Job: hold a compact camera on a drone's tilt axis. Datum: middle of that axis, x right, y forward, z up, in mm.

- Camera: 100 wide, 24 deep, 53 high. Its 1/4-20 foot thread is 6 left of the body's middle. A lead plug, 7 high, stands out of its left side, centred 47 above the foot.
- Right side: a servo arm with its face at x 57, a 6 mm centre spigot, and M2 threads at y ±8. It can only be screwed on from the inside.
- Left side: a pivot with an M6 x 0.75 thread and an 8 mm flange at x -57. Its nut, 3 thick, goes inside.
- The camera should sit near balance, so that the servo works little.
- Hard landing: 28 N from the camera.
- 50 a year.

A strip with two upturned cheeks does this, laser-cut and folded from 2 mm 5052-H32. The cheeks' inner faces are 110 mm apart, which leaves 5 mm beside the camera for the 3 mm nut and the screw heads.

The floor lies 28 mm below the axis. The middle of the camera's body is then 1.5 mm below it, close to balance in height. The cheeks end 13 mm above the axis, or 41 mm above the foot, 2.5 mm short of the plug.

The strip is 26 mm wide, a little more than the camera's depth. With 28 N in the middle of a 110 mm span, the bending moment is 770 N mm. Beside the 6.6 mm foot hole that gives 60 MPa, well under this alloy's yield.

The servo arm's screws go in from inside, so the left cheek has two 5 mm holes in line with them for the screwdriver. That has to be done before the camera is fitted.

CAD program (FreeCAD, mm):

```python
"""Camera cradle. Its origin is the middle of the tilt axis."""

import FreeCAD as App
import Part
from FreeCAD import Vector

M2_CLEAR = 2.4
CRADLE_W, CRADLE_T, CRADLE_R, CRADLE_X, CRADLE_DROP = 26, 2, 2, 55, 28
CHEEK_X = CRADLE_X + CRADLE_T
HORN_HOLES = (-8, 8)
PIVOT_HOLE, DRIVER_HOLE, TRIPOD_HOLE = 6.1, 5, 6.6  # in the cradle
CAMERA_H = 53
LENS_X = -6


def barrel(d, start, end):
    """A cylinder between two points."""
    way = Vector(*end) - Vector(*start)
    return Part.makeCylinder(d / 2, way.Length, Vector(*start), way)


def round_bottom(shape, r):
    """Round the two bottom edges that run along y."""
    bottom = shape.BoundBox.ZMin
    edges = [e for e in shape.Edges
             if abs(e.CenterOfMass.z - bottom) < 0.01 and abs(e.CenterOfMass.x) > 1]
    return shape.makeFillet(r, edges)


floor = -CRADLE_DROP - CRADLE_T
half_w = CRADLE_W / 2

# The side profile, round at the top, runs from cheek to cheek
low_left = Vector(-CHEEK_X, -half_w, floor)
low_right = Vector(-CHEEK_X, half_w, floor)
left = Vector(-CHEEK_X, -half_w, 0)
right = Vector(-CHEEK_X, half_w, 0)
top = Vector(-CHEEK_X, 0, half_w)
profile = Part.Wire([
    Part.LineSegment(low_left, low_right).toShape(),
    Part.LineSegment(low_right, right).toShape(),
    Part.Arc(right, top, left).toShape(),
    Part.LineSegment(left, low_left).toShape(),
])
part = Part.Face(profile).extrude(Vector(2 * CHEEK_X, 0, 0))
part = round_bottom(part, CRADLE_R + CRADLE_T)

# Room for the camera
room = Part.makeBox(2 * CRADLE_X, CRADLE_W + 2, CAMERA_H,
                    Vector(-CRADLE_X, -half_w - 1, -CRADLE_DROP))
part = part.cut(round_bottom(room, CRADLE_R))

holes = [
    barrel(TRIPOD_HOLE, (LENS_X, 0, floor - 1), (LENS_X, 0, 0)),
    barrel(PIVOT_HOLE, (-CHEEK_X - 1, 0, 0), (CHEEK_X + 1, 0, 0)),
]
for y in HORN_HOLES:
    holes.append(barrel(M2_CLEAR, (0, y, 0), (CHEEK_X + 1, y, 0)))
    holes.append(barrel(DRIVER_HOLE, (0, y, 0), (-CHEEK_X - 1, y, 0)))
for hole in holes:
    part = part.cut(hole)

result = part
Part.show(result)
```
